Crews of a small belly-landing drone change its battery in the field with one screwdriver, and this piece is the belly cover that carries the pack. The pack measures 50 x 21 x 15 mm, weighs 34 g and may swell; launch drives it aft at 31 g. Taking stations aft of the nose and heights from the underside of the 0.2 mm wear film stuck under the belly, the cover fills the fuselage's 26 mm wide opening below height 10, from station 15 to 77.7, under a ceiling at height 18.5; M2 threads wait at station 18 (4.5 mm left of centre, height 7) and at station 77.7 (centre, height 3.6). Each thread sits in a boss 5.6 mm across, and under the rear one the belly aft of the cover is hollowed 6.4 mm across, so that the cover's screw well can reach station 80.7. Its BT2.0 plug, 6.4 x 7 x 3.1 mm, must meet a socket, bedded in 0.4 mm of silicone on each side, at height 14.5, station 19.3, 2.7 mm right of centre. One goes with each of 100 aircraft a year.

If pack and plug are both fixed in the door, one upward push closes the belly and makes the contact. The pack is bonded in, so each spare pack needs a door of its own. I print it in PA12, 0.8 mm thick, because the plug's tower and the screw wells stand inside a curved shell.

- Two smooth walls stand 52.1 mm apart. The 50 mm pack rests against the rear one, which takes the launch: 0.034 kg × 303 m/s² = 10 N. The 2.1 mm left in front takes a soft pad.
- On 0.5 mm of tape the pack's top lies at height 16.5, so it can swell by 2 mm, or 13 per cent.
- The plug stands upright in a tower on two ledges, and its leads are laid in through a slot.
- Lips along both sides stand inside the fuselage's wall with 0.2 mm of play.
- Two screws hold it, with their heads sunk in wells clear of the ground. A notch in each upper edge takes a fingernail.

CAD program (FreeCAD, mm):

```python
"""Battery door. The belly under the wing. Pack and plug are bonded into it, and go straight up into the fuselage with it: no lead moves when a battery is changed.

Its end walls are smooth and take the launch and a nose-in landing. Over the pack there is room for it to swell by an eighth.

x runs to the right, y forward and z up; a station is the distance aft of the nose, so y = -station."""

import math
import FreeCAD as App
import Part
from FreeCAD import Vector

SIDES = (1, -1)
WALL = 0.8  # printed nylon shells
PLAY = 0.2  # on each side, between printed pieces that slide
FIT = 0.3  # in all, round a bought part in a printed seat
HALF_WIDTH, NOSE_JOINT, WAIST = 13, 15, 112
TOP, TOP_FALLS_FROM, TOP_RADIUS = 34, 72, 230  # heights
BELLY, BOW_TO, BOW_RADIUS = 0.2, 27, 17  # the belly rises to the nose like a ski
UPSWEEP_FROM, UPSWEEP_RADIUS, UPSWEEP_ANGLE = 100, 30, 22
CORNER = 4
TAIL_EDGE = 1.8
MOTOR_SCREW_HOLE = 2.2
INSERT_BOSS = 5.6
POD_FRONT, POD_SEAM, RIM_LIP = 78, 0.3, 1.2
DOOR_Z, DOOR_END, DOOR_NOTCH = 10, POD_FRONT - POD_SEAM, (25, 35)
DOOR_SCREWS = ((-4.5, 18, 7), (0, DOOR_END, 3.6))
DOOR_SEAT = 1
DOOR_WELL = 4.4
BT2 = (6.4, 7, 3.1)
BT2_PITCH = 2.6
BT2_X = 2.7
BT2_Z = 14.5


def sin(angle):
    return math.sin(math.radians(angle))


def tan(angle):
    return math.tan(math.radians(angle))


INNER = HALF_WIDTH - WALL
BAY_FRONT, BAY_REAR = (DOOR_SCREWS[k][1] + way * (INSERT_BOSS / 2 + PLAY + WALL) for k, way in enumerate(SIDES))  # between the door's end walls
BT2_AT, BT2_LEADS = BAY_FRONT - WALL - (BT2[2] + FIT) / 2, BT2_PITCH + 1.8


def block(x, station, z):
    size = [abs(b - a) for a, b in (x, station, z)]
    return Part.makeBox(*size, Vector(min(x), -max(station), min(z)))


def round_z(d, x, station, z):
    return Part.makeCylinder(d / 2, abs(z[1] - z[0]), Vector(x, -station, min(z)))


def about(middle, size):
    return (middle - size / 2, middle + size / 2)


def side_view(corners, station=0):
    """A face through (x, z) corners, across the fuselage."""
    points = [Vector(x, -station, z) for x, z in corners]
    return Part.Face(Part.makePolygon(points + points[:1]))


def top_z(station):
    return TOP - TOP_RADIUS + math.sqrt(TOP_RADIUS**2 - max(station - TOP_FALLS_FROM, 0) ** 2)


def belly_z(station):
    bow = BOW_RADIUS - math.sqrt(BOW_RADIUS**2 - max(BOW_TO - station, 0) ** 2)
    aft = max(station - UPSWEEP_FROM, 0)
    curve = min(aft, UPSWEEP_RADIUS * sin(UPSWEEP_ANGLE))
    rise = UPSWEEP_RADIUS - math.sqrt(UPSWEEP_RADIUS**2 - curve**2) + (aft - curve) * tan(UPSWEEP_ANGLE)
    return BELLY + bow + rise


def section(station, half, z0, z1, lower, upper):
    """A rectangle across the fuselage, with one radius below and one above."""

    def at(x, z):
        return Vector(x, -station, z)

    k = 1 - math.sqrt(0.5)
    outline = [
        Part.LineSegment(at(lower - half, z0), at(half - lower, z0)),
        Part.Arc(at(half - lower, z0), at(half - k * lower, z0 + k * lower), at(half, z0 + lower)),
        Part.LineSegment(at(half, z0 + lower), at(half, z1 - upper)),
        Part.Arc(at(half, z1 - upper), at(half - k * upper, z1 - k * upper), at(half - upper, z1)),
        Part.LineSegment(at(half - upper, z1), at(upper - half, z1)),
        Part.Arc(at(upper - half, z1), at(k * upper - half, z1 - k * upper), at(-half, z1 - upper)),
        Part.LineSegment(at(-half, z1 - upper), at(-half, z0 + lower)),
        Part.Arc(at(-half, z0 + lower), at(k * lower - half, z0 + k * lower), at(lower - half, z0)),
    ]
    return Part.Wire([line.toShape() for line in outline])


def hull_section(station, inset):
    def square_to(line):
        return inset * math.hypot(1, (line(station + 0.01) - line(station - 0.01)) / 0.02)

    aft = min(max((station - TOP_FALLS_FROM) / (WAIST - TOP_FALLS_FROM), 0), 1)
    upper = CORNER + (TAIL_EDGE - CORNER) * aft
    return section(station, HALF_WIDTH - inset, belly_z(station) + square_to(belly_z), top_z(station) - square_to(top_z), CORNER - inset, upper - inset)


def hull(inset=0):
    """The fuselage's body from the nose joint to the waist, or the room that lies so far inside it."""
    bays = ((NOSE_JOINT, BOW_TO, 6), (BOW_TO, TOP_FALLS_FROM, 1), (TOP_FALLS_FROM, WAIST, 10))
    lofts = []
    for front, rear, steps in bays:
        sections = [hull_section(front + (rear - front) * k / steps, inset) for k in range(steps + 1)]
        lofts.append(Part.makeLoft(sections, True, steps == 1, False, 8))
    return lofts[0].fuse(lofts[1]).fuse(lofts[2])


def rim_lip(side, rim, stations):
    """A lip on the door's rim, which stands inside the fuselage's wall."""
    inside, high = INNER - PLAY, rim + RIM_LIP
    lip = [(INNER + 0.1, rim - 2.2), (INNER + 0.1, rim), (inside, rim), (inside, high - 0.3), (inside - 0.3, high), (inside - WALL, high), (inside - WALL, rim - 1)]
    return side_view([(side * x, z) for x, z in lip], stations[0]).extrude(Vector(0, stations[0] - stations[1], 0))


width, depth, thick = BT2
top, ends = BT2_Z - PLAY, ((BAY_FRONT - WALL, BAY_FRONT), (BAY_REAR, BAY_REAR + WALL))
walls = []
for stations in ends:
    walls.append(block(about(0, 30), stations, (0, DOOR_Z)))
    walls.append(block(about(0, 2 * (INNER - PLAY - WALL)), stations, (DOOR_Z, top)))
# tower of the plug, which stands on two ledges; its leads are laid in through a slot
frames = block(about(BT2_X, width + FIT + 2 * WALL), about(BT2_AT, thick + FIT + 2 * WALL), (0, top))
frames = frames.multiFuse(walls).removeSplitter()
frames = frames.cut(block(about(BT2_X, width + FIT), about(BT2_AT, thick + FIT), (BT2_Z - depth, top)))
frames = frames.cut(block(about(BT2_X, BT2_LEADS), (BT2_AT - (thick + FIT) / 2, BAY_FRONT), (0, top)))

lips = [rim_lip(side, DOOR_Z, (BAY_FRONT - WALL, BAY_REAR + WALL)) for side in SIDES]
bosses = [round_z(DOOR_WELL + 2 * WALL, x, station, (0, z)) for x, station, z in DOOR_SCREWS]

door = block(about(0, 50), (NOSE_JOINT, DOOR_END), (-1, DOOR_Z)).cut(hull(WALL))
door = door.multiFuse([frames] + lips).removeSplitter()
door = door.multiFuse(bosses).common(hull())
for side in SIDES:
    door = door.cut(block((side * (INNER + 0.1), side * (HALF_WIDTH + 1)), DOOR_NOTCH, (DOOR_Z - 1, DOOR_Z)))  # for a fingernail
for x, station, z in DOOR_SCREWS:
    door = door.cut(round_z(DOOR_WELL, x, station, (-1, z - DOOR_SEAT)))
    door = door.cut(round_z(MOTOR_SCREW_HOLE, x, station, (-1, z)))

result = door
Part.show(result)
```
